Several 12 mm pins in a tracked robot, at its flipper tips and its arm's pivots, are held endwise by an M6 screw in the pin's end. This part goes under the screw's head.

- The pin's end lies 0.2 to 0.4 mm below the face that has to be held.
- At the flipper tips that face is a ball bearing's inner ring, 12 mm inside and 17 mm outside. The outer ring turns, and must not be touched.
- At the arm's pivots it is the flat side of a limb.
- Side load: 600 N, which is above the robot's weight of 470 N (48 kg).
- One size should serve all eight places; sixteen are needed a year.

The bearing sets the outside diameter. At 16 mm the washer covers 2 mm of the inner ring all round and stays clear of the turning outer ring. A stock M6 washer is only 12 mm across and would fall on to the pin's end without holding anything.

It is 2 mm thick. Since the pin ends a little below the face, the washer bridges the 12 mm bore and presses on the ring. A load of 600 N shears it with 600 / (π × 12 × 2) = 8 MPa, which is little. Bending counts for more, as the screw's own pull is greater and the rim of its head presses about 1.3 mm inside the edge of the ring. Tightened to 3 N m, the screw pulls with about 3 / (0.2 × 0.006) = 2500 N; with the side load that makes 3100 N at most. Cut across its diameter, the washer has a section modulus of (16 − 6.6) × 2² / 6 = 6.3 mm³, and the stress is 3100 × 1.3 / (π × 6.3) = 204 MPa. Mild steel yields at 235 MPa, so it will do, but the screw must be tightened to no more than 3 N m, with thread locker; at the full torque of an M6 screw the washer would dish into the bore.

The 6.6 mm hole clears the M6 screw. The shape is a plain flat ring, laser-cut from sheet, tumbled to break its edges and blackened against rust. Both faces are alike, so it cannot be fitted wrongly.

CAD program (OpenSCAD, mm):

```openscad
// End washer.

$fn = 96;

PIN_RING_D = 16;
END_WASHER_T = 2;
CLEARANCE = 6.6;

module flat_ring(outside, inside, thickness) {
    linear_extrude(thickness)
        difference() {
            circle(d = outside);
            circle(d = inside);
        }
}

flat_ring(PIN_RING_D, CLEARANCE, END_WASHER_T);
```
